- Lower front of a toy's ring hull. It carries a battery holder and two legs.
- Datum: the ring's axis, parting plane z = 0, x forward; mm. Hull radius 52.5.
- Gearbox: front face x = 12.3, with an open notch 9.4 wide and 2.4 deep to rest in.
- Side hulls: faces at y = ±40.6 as far as x = 26.4, then slanting outward toward (37.9, ±58). Sockets for 2.4 pegs at (18.5, ±44.2), mouths at z = -1.5.
- Upper shell: sockets for 2.4 pegs at (44, ±12) and (30.5, ±35).
- Holder with cells: 24.6 x 52, 28 g, centred at x = 27, on a 2 mm adhesive pad, underside z = -7.1.
- Leg hangers: upright 4 mm split pins at (21.6, ±33.3), 6.4 from shoulder to barb, shoulder z = -15.6. Swivel 20 degrees in, 75 out. Load 1 N at the toe.
- Door latches hang at y = ±24.5, x = 6.7 to 12.5, barbs outward at z = -1.7.
- Two 1.1 leads leave at the rear and run beneath, at y = -11.3.
- 100,000 yearly.

Nearly every neighbour hangs on this shell, so I let one ABS moulding carry all the fixings. Walls are 1.4 mm.

It joins the toy in three places. A tongue 9 mm wide and 2.4 mm thick rests in the gearbox notch, and a pegged tongue goes into each side hull.

The legs' pins turn in lugs about 6.7 mm in diameter, bored 4 mm over 6.2 mm. Above that the bore opens to 5 mm, so the barbs can spread. Two ribs on each lug end the swivel.

The floor lies at z = -9.1, which leaves exactly the pad's 2 mm under the holder. Two cradles reach 2.5 mm up its long sides and keep it from sliding fore and aft.

Lugs 1.6 mm thick behind the rear wall give the door latches something to catch under.

The leads leave through a notch in the rear wall and pass two fingers under the floor. Windows above these fingers let the mould form them without slides.

The model, in CadQuery:

```python
"""Front bottom."""

import math
import cadquery as cq

WALL, THIN_WALL, RIB_T = 1.4, 1.2, 1
DRAFT = 1
CORE_DRAFT = 0.6  # bosses, ribs and slots
SEAM = 0.1  # gap between neighbouring shells
PLAY = 0.2
LEAD_IN, FINE_LEAD_IN, SEAT_L = 0.3, 0.2, 3
PEG_D, PEG_L, BOSS_D, STEM_D = 2.4, 3, 4.4, 3.2  # pegs that close the shells
PIN_D = 4
EYE_L = 6.2
GRIP_L = 0.9
CLIP_L, CLIP_REACH, CLIP_PITCH = 2.4, 2.8, 6  # clips for a pair of leads
LINE_DEEP, LINE_FROM, DETAIL_R = 0.4, 0.8, 0.8  # panel lines stop short of the equator
EQUATOR = 35
RING_R = 52.5
RING_H, RING_FLANK = 10.5, 0.6  # half heights
RING_LEAN = 6  # the flank leans in
FRONT_REAR_X, FRONT_HALF = 12.8, 40.5
SEAM_BEND_X, SEAM_END = 26.5, (38, 58)
FRONT_JOINT = (18.5, -44.2)  # peg of the front segment in each side hull
TONGUE_W = 5.6
TONGUE_T = 1.5
SLIT_HALF_ANGLE, SLIT_BLIND_ANGLE, SLIT_R, SLIT_H = 42, 36, 50.5, 2.8  # the slit's ends are open
SLIT_RIBS, SLIT_RIB_L = (-14, -7, 0, 7, 14), 2.6
NICHE_FROM, NICHE_TO, NICHE_R = 49.5, 54.5, 51
NICHE_BACKING = (48.1, 58.5)
PORTHOLES = [(-16, 4.6), (-8, 2.4)]  # angle and diameter
PORTHOLE_DIP, PORTHOLE_SINK = 30, 0.3
CHIN_SLOT_R, CHIN_SLOT_FROM, CHIN_SLOT_TO = (47.4, 49.6), -33, -22
FRONT_PEGS = [(44, -12), (44, 12), (30.5, -35), (30.5, 35)]
SHELF_X, SHELF_W, SHELF_T = 10.9, 9, 2.4  # a tongue of the lower front shell rests in the lower gearbox
OUTLET_Y, OUTLET_W, OUTLET_H = -31, 2.6, 1  # the notch that pinches the charger's leads
OUTLET_CLIPS_AT = (21.5, -11.3)  # the two clips that carry them under the floor
SPARE_SOCKET_AT, SPARE_SOCKET_H = (38.4, -13.4), 1.8
DECK_LATCH_Y = 24.5
KEEPER_X, KEEPER = 8.5, (3, 1.6)  # the lugs that the door's latches catch under
CASE_W = 24.6
CASE_L = 52
CASE_WALL = 1.3
CASE_X = 27
CRADLE_Y, CRADLE_H = 18, 2.5
SPONGE = (14, 8, 2)
BAY_L = CASE_L - 2 * CASE_WALL
CASE_Z = -RING_H + WALL + SPONGE[2]
LEAD_D = 1.1
LEG_X, LEG_Y, LEG_Z = 28.8, 36.5, 20.8  # pivot, at the leg's inner face
SWIVEL = (-20, 75)
HANGER_T = 4
HANGER_PIN_X = -7.2
HANGER_ARM = (-4.9, -1.4)
LUG_D, LUG_ROOM_D, SWIVEL_STOP = 7, 5, (0.8, 5.6)  # the lug in which a hanger swivels, and the reach of its ribs
HANGER_Y = LEG_Y - SEAM - EYE_L / 2
SWIVEL_X, LUG_Z = LEG_X + HANGER_PIN_X, LEG_Z + HANGER_ARM[1] + SEAM - EQUATOR


def polar(radius, angle, about=(0, 0)):
    return (about[0] + radius * math.cos(math.radians(angle)), about[1] + radius * math.sin(math.radians(angle)))


def spread(length, angle=CORE_DRAFT):
    """How far a drafted face moves over that length."""
    return abs(length) * math.tan(math.radians(angle))


def field(xs, ys):
    """A rectangle between two values of x and two of y."""
    return [(xs[0], ys[0]), (xs[1], ys[0]), (xs[1], ys[1]), (xs[0], ys[1])]


def drafted(points, z0, z1, angle=DRAFT):
    """The outline at z0, drawn to z1 and narrowing by the draft angle."""
    return cq.Workplane("XY", origin=(0, 0, z0)).polyline(points).close().extrude(z1 - z0, taper=angle)


def straight(points, z0, z1):
    return drafted(points, z0, z1, 0)


def turned(profile, at=(0, 0)):
    """A body of revolution about an upright axis, from (radius, z) corners."""
    body = cq.Workplane("XZ").polyline(profile).close().revolve(360, (0, 0, 0), (0, 1, 0))
    return body.translate((at[0], at[1], 0))


def sector(radii, start, end, z0, z1, angle=DRAFT):
    """A piece of an annulus round the origin, narrowing from z0 to z1."""
    inner, outer = radii
    lean = spread(z1 - z0, angle)
    ring = turned([(inner, z0), (outer, z0), (outer - lean, z1), (inner + lean, z1)])
    return ring.intersect(drafted([(0, 0), polar(2 * outer, start), polar(2 * outer, end)], z0, z1, angle))


def peg(at, diameter, z0, z1, lead=LEAD_IN):
    """A peg from z0 to its chamfered tip at z1."""
    r, back = diameter / 2, math.copysign(lead, z1 - z0)
    return turned([(0, z0), (r, z0), (r, z1 - back), (r - lead, z1), (0, z1)], at)


def bore(at, diameter, z0, z1, lead=LEAD_IN, seat=SEAT_L):
    """A hole from its chamfered mouth at z0 up to z1. A deep one is straight only over its seat, at the far end, and has draft elsewhere."""
    r = diameter / 2
    rest = max(z1 - z0 - seat, 0)
    taper = spread(rest)
    if rest < 0.5:
        wall = [(r + lead, z0), (r, z0 + lead), (r, z1)]
    else:
        wall = [(r + taper + lead, z0), (r + taper, z0 + lead), (r, z1 - seat), (r, z1)]
    return turned([(0, z0), *wall, (0, z1)], at)


def boss(at, diameter, tip, root):
    """A round boss of that diameter at its tip, which widens toward its root."""
    r = diameter / 2
    return turned([(0, tip), (r, tip), (r + spread(root - tip), root), (0, root)], at)


def ring_body(under=0.0):
    """The lower half of the ring's round section, all round; under: so far beneath its surface."""
    top, r = RING_H - under, RING_H - RING_FLANK - under
    x = RING_R - under - spread(RING_FLANK, RING_LEAN) - r / math.cos(math.radians(RING_LEAN))
    centre = (x, -RING_FLANK)
    return (
        cq.Workplane("XZ")
        .moveTo(0, 0)
        .lineTo(RING_R - under, 0)
        .lineTo(*polar(r, -RING_LEAN, centre))
        .threePointArc(polar(r, -(90 + RING_LEAN) / 2, centre), (x, -top))
        .lineTo(0, -top)
        .close()
        .revolve(360, (0, 0, 0), (0, 1, 0))
    )


def front_prism(depth, inset=0.0):
    """The plan of the front segment, drafted down from the equator: its rear part and the part between the slanting seams."""
    x = (FRONT_REAR_X + SEAM_BEND_X) / 2
    y = FRONT_HALF - (SEAM_BEND_X - x) * (SEAM_END[1] - FRONT_HALF) / (SEAM_END[0] - SEAM_BEND_X)
    half = [(x, y), SEAM_END, (RING_R + 5, SEAM_END[1])]
    rear = field((FRONT_REAR_X, SEAM_END[0]), (-FRONT_HALF, FRONT_HALF))
    parts = []
    for points in (rear, [(u, -v) for u, v in half] + half[::-1]):
        plan = cq.Workplane("XY").polyline(points).close()
        if inset:
            plan = plan.offset2D(-inset, "intersection")
        parts.append(plan.extrude(-depth, taper=DRAFT))
    return parts[0].union(parts[1])


def chin_slot(z, grow=0.0):
    """The slot's rounded outline at that height."""
    (inner, outer), r = CHIN_SLOT_R, DETAIL_R
    start, end = CHIN_SLOT_FROM, CHIN_SLOT_TO
    middle = (start + end) / 2
    near, far = (math.degrees(math.asin(r / radius)) for radius in (inner + r, outer - r))
    corners = [
        (polar(outer - r, start + far), start - 90, start + far),
        (polar(outer - r, end - far), end - far, end + 90),
        (polar(inner + r, end - near), end + 90, end - near + 180),
        (polar(inner + r, start + near), start + near + 180, start + 270),
    ]
    a, b, c, d = [[polar(r + grow, t, at) for t in (t0, (t0 + t1) / 2, t1)] for at, t0, t1 in corners]
    return (
        cq.Workplane("XY", origin=(0, 0, z))
        .moveTo(*a[0])
        .threePointArc(a[1], a[2])
        .threePointArc(polar(outer + grow, middle), b[0])
        .threePointArc(b[1], b[2])
        .lineTo(*c[0])
        .threePointArc(c[1], c[2])
        .threePointArc(polar(inner - grow, middle), d[0])
        .threePointArc(d[1], d[2])
        .close()
        .val()
    )


# the shell before it is hollowed
skin = ring_body().intersect(front_prism(RING_H + 1))
for way in (1, -1):
    skin = skin.cut(sector((NICHE_R, RING_R + 2), way * NICHE_FROM, way * NICHE_TO, -RING_H, 0))

# the lug of each hanger, with a rib for each end of its swivel; the hanger's tail meets them
for sense in (1, -1):
    at = (SWIVEL_X, sense * HANGER_Y)
    face = HANGER_T / 2 + SEAM / 2
    skin = skin.union(boss(at, LUG_D - 2 * spread(LUG_Z), LUG_Z, 0))
    for angle, way in zip(SWIVEL, (-sense, sense)):
        rib = (
            cq.Workplane("XY")
            .center(sum(SWIVEL_STOP) / 2, way * (face + WALL / 2))
            .rect(SWIVEL_STOP[1] - SWIVEL_STOP[0] + 2 * spread(LUG_Z), WALL + 2 * spread(LUG_Z))
            .extrude(LUG_Z, taper=CORE_DRAFT)
            .rotate((0, 0, 0), (0, 0, 1), 180 + sense * angle)
            .translate((at[0], at[1], 0))
        )
        skin = skin.union(rib)
    skin = skin.cut(bore(at, PIN_D, LUG_Z, LUG_Z + EYE_L, seat=GRIP_L + LEAD_IN))

spare_root, spare_tip = RIB_T - RING_H, -RING_H - SPARE_SOCKET_H
spare_r = BOSS_D / 2
skin = skin.union(
    turned(
        [(0, spare_root), (spare_r, spare_root), (spare_r - spread(spare_root - spare_tip, DRAFT), spare_tip), (0, spare_tip)],
        SPARE_SOCKET_AT,
    )
)
skin = skin.cut(bore(SPARE_SOCKET_AT, PEG_D, spare_tip, -RING_H, FINE_LEAD_IN))

chin_cutter = cq.Solid.makeLoft(
    [chin_slot(-LINE_FROM), chin_slot(-RING_H - 1, spread(RING_H + 1 - LINE_FROM))], True
)
skin = skin.cut(cq.Workplane(obj=chin_cutter).cut(ring_body(LINE_DEEP)))

round_r = RING_H - RING_FLANK
for angle, size in PORTHOLES:
    ball_r = 1.3 * size
    out, z = polar(
        round_r + math.sqrt(ball_r ** 2 - size ** 2 / 4) - PORTHOLE_SINK,
        -PORTHOLE_DIP,
        (RING_R - round_r, round_r - RING_H),
    )
    skin = skin.cut(cq.Workplane("XY", origin=(*polar(out, angle), z)).sphere(ball_r))

room = ring_body(WALL).intersect(front_prism(RING_H, WALL))
room = room.cut(sector((SLIT_R - THIN_WALL, RING_R + 2), -SLIT_BLIND_ANGLE, SLIT_BLIND_ANGLE, -RING_H, 0))
case = cq.Workplane("XY").center(CASE_X, 0).rect(CASE_W + 2 * SEAM, BAY_L).extrude(CASE_Z)
for way in (1, -1):
    # keeps the wall whole behind a niche
    room = room.cut(sector((NICHE_R - THIN_WALL, RING_R + 2), way * NICHE_BACKING[0], way * NICHE_BACKING[1], -RING_H, 0))
    # a cradle under each end of the battery case
    cradle_h = CASE_Z + CRADLE_H + RING_H
    cradle = (
        cq.Workplane("XY", origin=(CASE_X, way * CRADLE_Y, -RING_H))
        .rect(CASE_W + 2 * WALL + RIB_T + 2 * spread(cradle_h), RIB_T + 2 * spread(cradle_h))
        .extrude(cradle_h, taper=CORE_DRAFT)
        .cut(case)
    )
    room = room.cut(cradle)
for at in FRONT_PEGS:
    room = room.cut(boss(at, STEM_D, 0, -RING_H))

slit = sector((SLIT_R, RING_R + 1), -SLIT_HALF_ANGLE, SLIT_HALF_ANGLE, 0, -SLIT_H, 0)
for angle in SLIT_RIBS:
    rib = cq.Workplane("XY").center(SLIT_R, 0).rect(SLIT_RIB_L, RIB_T).extrude(-SLIT_H)
    slit = slit.cut(rib.rotate((0, 0, 0), (0, 0, 1), angle))

shell = skin.cut(room).cut(slit)
outlet = field(
    (FRONT_REAR_X - WALL / 2, FRONT_REAR_X + 3 * WALL / 2),
    (OUTLET_Y - OUTLET_W / 2, OUTLET_Y + OUTLET_W / 2),
)
shell = shell.cut(drafted(outlet, 0, -OUTLET_H, CORE_DRAFT))
shelf = straight(field((SHELF_X, FRONT_REAR_X + RIB_T), (-SHELF_W / 2, SHELF_W / 2)), 0, -SHELF_T)
shell = shell.union(shelf.edges("|Z").fillet(LEAD_IN))

# two clips under the floor, in a row along x; they open to opposite sides
half, top = CLIP_REACH / 2, LEAD_D + RIB_T
finger = [
    (-half - THIN_WALL, -LINE_DEEP),
    (-half, -LINE_DEEP),
    (-half, LEAD_D),
    (half - LEAD_IN, LEAD_D),
    (half, LEAD_D - PLAY),
    (half + LEAD_IN, LEAD_D),
    (half + LEAD_IN, top),
    (-half - THIN_WALL, top),
]
window = field((-half, half + LEAD_IN), (-2 * WALL, LEAD_D))  # through which the mould forms a clip's finger
for way in (1, -1):
    place = cq.Plane(
        origin=(OUTLET_CLIPS_AT[0] + way * CLIP_PITCH / 2, OUTLET_CLIPS_AT[1], -RING_H),
        xDir=(0, -way, 0),
        normal=(way, 0, 0),
    )
    shell = shell.cut(cq.Workplane(place).polyline(window).close().extrude(CLIP_L / 2, both=True))
    shell = shell.union(cq.Workplane(place).polyline(finger).close().extrude(CLIP_L / 2, both=True))

for at in FRONT_PEGS:
    shell = shell.union(peg(at, PEG_D, 0, PEG_L))

for way in (1, -1):
    keeper = field(
        (KEEPER_X, FRONT_REAR_X + RIB_T),
        (way * (DECK_LATCH_Y + SEAM), way * (DECK_LATCH_Y + KEEPER[0])),
    )
    shell = shell.union(straight(keeper, 0, -KEEPER[1]))
    # a flat tongue at the equator, from the wall to a peg that goes down into a side hull
    at = (FRONT_JOINT[0], way * FRONT_JOINT[1])
    tongue = straight(
        field((at[0] - TONGUE_W / 2, at[0] + TONGUE_W / 2), (-way * (FRONT_HALF - RIB_T), at[1])), 0, -TONGUE_T
    )
    tongue = tongue.union(cq.Workplane("XY").center(*at).circle(TONGUE_W / 2).extrude(-TONGUE_T))
    tongue = tongue.union(peg(at, PEG_D, -TONGUE_T, -TONGUE_T - PEG_L))
    shell = shell.union(tongue)
    # cored from inside the shell, down to the end of a lug's seat
    shell = shell.cut(boss((SWIVEL_X, way * HANGER_Y), LUG_ROOM_D, LUG_Z + EYE_L, 0))

result = shell
```
